- Melts a straight line through PVC film up to 450 mm wide that is drawn down over it.
- Datum: axis of the heating element, in the middle of its length.
- Element: sheathed, 6.5 mm across, 80 W, no thermostat. It lies straight and turns down at both ends, 206 mm from the middle, with a 12 mm bend radius.
- Cutting edge: 10 mm above the datum.
- Support: three ceramic bushes on a panel 14 mm below the datum; they stand 9.5 mm behind it, at -165, 0 and 165 mm. Spigots 5 mm across and 2.2 mm long, then a washer.
- An earth lead needs an M4 screw of its own on the same line, at -110 mm.
- Room: 17 mm behind the datum, 12 mm ahead.
- The film must melt but not reach 200 °C, even with the mains 10% high. Molten film must not stick.
- 2,000 a year.

The section is the same over the whole length, and heat must spread along it, so this is an aluminium extrusion (6063-T6), sawn to 454 mm: 2 mm beyond the film on each side.

A 6.7 mm groove, open below, takes the element. Its lips are pressed round the sheath over the middle 380 mm, which leaves the ends free to turn down. Above, a fin narrows to an edge 0.4 mm wide.

With no thermostat, surface has to limit the temperature. A skirt in front adds area, and a PTFE coat radiates better than bare metal and sheds film. I estimate about 170 °C, and 195 with high mains; both need measuring. The skirt hangs 3 mm clear of the lips, room for the crimping die.

PTFE also insulates: coated all round, the blade would have no sure earth. So two places are masked before coating and stay bare. One is the foot's underside round the 4.5 mm earth hole, 9 mm across, so that the earth terminal and its 8 mm toothed washer are clamped to bare metal. The other is the inside of the groove: the element's sheath has no earth but the blade, and behind a PTFE coat a fault in the element could leave it live.

The 2 mm foot is loose by 0.2 mm on the spigots. Hot, the outer holes move by 165 × 23e-6 × 175 = 0.7 mm. They are 6.5 mm, which allows 0.75; the middle one is 5.2 mm and keeps the blade in place.

The part in FreeCAD (millimetres):

```python
"""Blade. The element is laid in the groove from below, and the lips are pressed round it.

The PTFE coat leaves bare the inside of the groove and, 9 mm across, the foot's underside round the earth hole: both carry the earth.
"""

from math import cos, radians, sin
import FreeCAD as App
import Part
from FreeCAD import Vector

M4 = 4.5
BLADE_L = 454
BLADE_H = 10
BLADE_SCREWS, BLADE_HOLES, BLADE_EARTH = (-165, 0, 165), (6.5, 5.2, 6.5), -110  # the outer holes let the hot blade grow
BLADE_FOOT, BLADE_FOOT_W, BLADE_FOOT_T = -9.5, 14, 2
BLADE_SKIRT = (9, 6)  # out from the element's axis and down; it sheds heat, so that the edge melts the film without scorching it
ELEMENT_D = 6.5
GROOVE, GROOVE_WALL, GROOVE_DEPTH, CRIMP_L, CRIMP_ANGLE = ELEMENT_D + 0.2, 1.3, 4.6, 380, 60


def turned(point, angle):
    c, s = cos(radians(angle)), sin(radians(angle))
    return point[0] * c - point[1] * s, point[0] * s + point[1] * c


def blade_outline():
    """The extrusion about the element's axis, from one lip of its groove to the other: a cooling skirt, a body, a fin that is bevelled to the cutting edge, and a foot."""
    g, w = GROOVE / 2, GROOVE / 2 + GROOVE_WALL
    (out, down), under = BLADE_SKIRT, BLADE_FOOT_T - GROOVE_WALL
    skirt = [(w, under), (out - GROOVE_WALL, under), (out - GROOVE_WALL, -down), (out, -down), (out, BLADE_FOOT_T)]
    half = [(w, BLADE_FOOT_T), (2, 4.8), (0.8, 5.6), (0.8, BLADE_H - 3), (0.2, BLADE_H)]
    return [(g, 0), (g, -GROOVE_DEPTH), (w, -GROOVE_DEPTH), *skirt, *half, *[(-y, z) for y, z in reversed(half)],
            (-BLADE_FOOT_W, BLADE_FOOT_T), (-BLADE_FOOT_W, 0), (-w, 0), (-w, -GROOVE_DEPTH), (-g, -GROOVE_DEPTH), (-g, 0)]


def make_open_blade():
    x0 = -BLADE_L / 2
    lines = Part.makePolygon([Vector(x0, y, z) for y, z in blade_outline()])
    groove = Part.Arc(Vector(x0, -GROOVE / 2, 0), Vector(x0, 0, GROOVE / 2), Vector(x0, GROOVE / 2, 0))
    blade = Part.Face(Part.Wire(lines.Edges + [groove.toShape()])).extrude(Vector(BLADE_L, 0, 0))
    for x, d in [*zip(BLADE_SCREWS, BLADE_HOLES), (BLADE_EARTH, M4)]:
        blade = blade.cut(Part.makeCylinder(d / 2, BLADE_FOOT_T, Vector(x, BLADE_FOOT, 0)))
    return blade


lips_w = GROOVE + 3 * GROOVE_WALL
open_lips = Part.makeBox(
    CRIMP_L, lips_w, 2 * GROOVE_DEPTH, Vector(-CRIMP_L / 2, -lips_w / 2, -2 * GROOVE_DEPTH)
)

outer, inner = GROOVE / 2 + GROOVE_WALL, ELEMENT_D / 2
x0 = -CRIMP_L / 2
outer_start = Vector(x0, *turned((outer, 0), -CRIMP_ANGLE))
outer_end = Vector(x0, *turned((outer, 0), 180 + CRIMP_ANGLE))
inner_start = Vector(x0, *turned((inner, 0), 180 + CRIMP_ANGLE))
inner_end = Vector(x0, *turned((inner, 0), -CRIMP_ANGLE))
crimp_wire = Part.Wire([
    Part.Arc(outer_start, Vector(x0, 0, outer), outer_end).toShape(),
    Part.LineSegment(outer_end, inner_start).toShape(),
    Part.Arc(inner_start, Vector(x0, 0, inner), inner_end).toShape(),
    Part.LineSegment(inner_end, outer_start).toShape(),
])
crimp = Part.Face(crimp_wire).extrude(Vector(CRIMP_L, 0, 0))

result = make_open_blade().cut(open_lips).fuse(crimp).removeSplitter()
Part.show(result)
```
